Inside a motor's rear cover, an encoder board has to be held square to the shaft and central to it, because its reader looks at a spinning disc across 1.2 mm. From the aluminium end face as datum, the board's underside lies 5.5 mm up; the board is 62 mm across and 1.6 mm thick, with holes 27.5 mm from the axis: at 45° and 225° for 2.2 x 6.5 mm tapping screws, at 135° and 305° 2.2 mm wide for location. The end face offers a central 16 mm hole, through which a 12 mm shaft runs, and M3 threads 23 mm either side of it, at 0° and 180°, for screws with heads 5.6 x 2.4 mm. It can reach 85 °C in there; 20,000 a year, from a mould that opens straight.

Two things count here: the board's height and its centring. A collar of 15.8 mm enters the 16 mm hole and centres the part, and its 13.5 mm bore clears the shaft by 0.75 mm. Four posts set the height of 5.5 mm.

PA6-GF30 is stiff enough at 85 °C, and at this volume a two-plate mould pays. Every feature points along the draw, and the posts, pegs and rib have draft. The plate is 1.6 mm thick, with a ring rib 1.2 mm wide that joins the posts and rises to 3.5 mm.

Two posts are 5 mm wide with holes of about 1.75 mm, in which the tapping screws cut their own thread. The other two end in 2 mm pegs for the location holes. Their uneven angles let the board go on one way only. The M3 heads sit on the plate and stay 1.5 mm below the board.

The part in CadQuery (millimetres):

```python
"""Encoder bracket."""

from math import cos, radians, sin, tan
import cadquery as cq

DRAFT = 1  # on the posts, their screw holes, the rib and the bore
CORE_DRAFT = 3
M3_CLEAR = 3.4
BRACKET_T = 1.6
BRACKET_PCD = 46
COLLAR_OD = 15.8
COLLAR_ID = 13.5
COLLAR_L = 2
POST_AT, POST_D, POST_H, POST_HOLE, PEG_D, PEG_H, RIB_T, RIB_H = 27.5, 5, 5.5, 1.75, 2, 2, 1.2, 3.5
SCREW_POSTS, PEG_POSTS = (45, 225), (135, 305)  # uneven, so that the board goes on one way only
BOARD_D = 62


def turned(point, angle):
    x, y = point
    return x * cos(radians(angle)) - y * sin(radians(angle)), x * sin(radians(angle)) + y * cos(radians(angle))


def slope(height, angle):
    return height * tan(radians(angle))


BRACKET_HOLES = [(side * BRACKET_PCD / 2, 0) for side in (-1, 1)]
BOARD_SCREWS = [turned((POST_AT, 0), a) for a in SCREW_POSTS]
BOARD_PEGS = [turned((POST_AT, 0), a) for a in PEG_POSTS]


def cone(d, start, end, angle, at=((0, 0),)):
    """Round cores or bosses: d at start, narrowing by the angle toward their end."""
    height = abs(end - start)
    solid = cq.Solid.makeCone(
        d / 2, d / 2 - slope(height, angle), height, cq.Vector(0, 0, start), cq.Vector(0, 0, 1 if end > start else -1)
    )
    return cq.Workplane("XY").pushPoints(at).eachpoint(lambda loc: solid.moved(loc))


pilot = cq.Workplane("XY").circle(COLLAR_OD / 2).extrude(-COLLAR_L).faces("<Z").chamfer(0.3)

lean = slope(RIB_H - BRACKET_T, DRAFT)
rib = (
    cq.Workplane("XZ")
    .polyline([
        (POST_AT - RIB_T / 2, BRACKET_T),
        (POST_AT + RIB_T / 2, BRACKET_T),
        (POST_AT + RIB_T / 2 - lean, RIB_H),
        (POST_AT - RIB_T / 2 + lean, RIB_H),
    ])
    .close()
    .revolve(360, (0, 0, 0), (0, 1, 0))
)

result = (
    cq.Workplane("XY")
    .circle(BOARD_D / 2)
    .extrude(BRACKET_T)
    .union(pilot)
    .union(rib)
    .union(cone(POST_D, BRACKET_T, POST_H, DRAFT, BOARD_SCREWS))
    .cut(cone(POST_HOLE + slope(POST_H, DRAFT), POST_H, 0, DRAFT, BOARD_SCREWS))
    .union(cone(POST_D - BRACKET_T, BRACKET_T, POST_H, DRAFT, BOARD_PEGS))
    .union(cone(PEG_D, POST_H, POST_H + PEG_H, CORE_DRAFT, BOARD_PEGS))
    .cut(cone(COLLAR_ID + 2 * slope(BRACKET_T + COLLAR_L, DRAFT), BRACKET_T, -COLLAR_L, DRAFT))
    .pushPoints(BRACKET_HOLES)
    .circle(M3_CLEAR / 2)
    .cutThruAll()
)
```
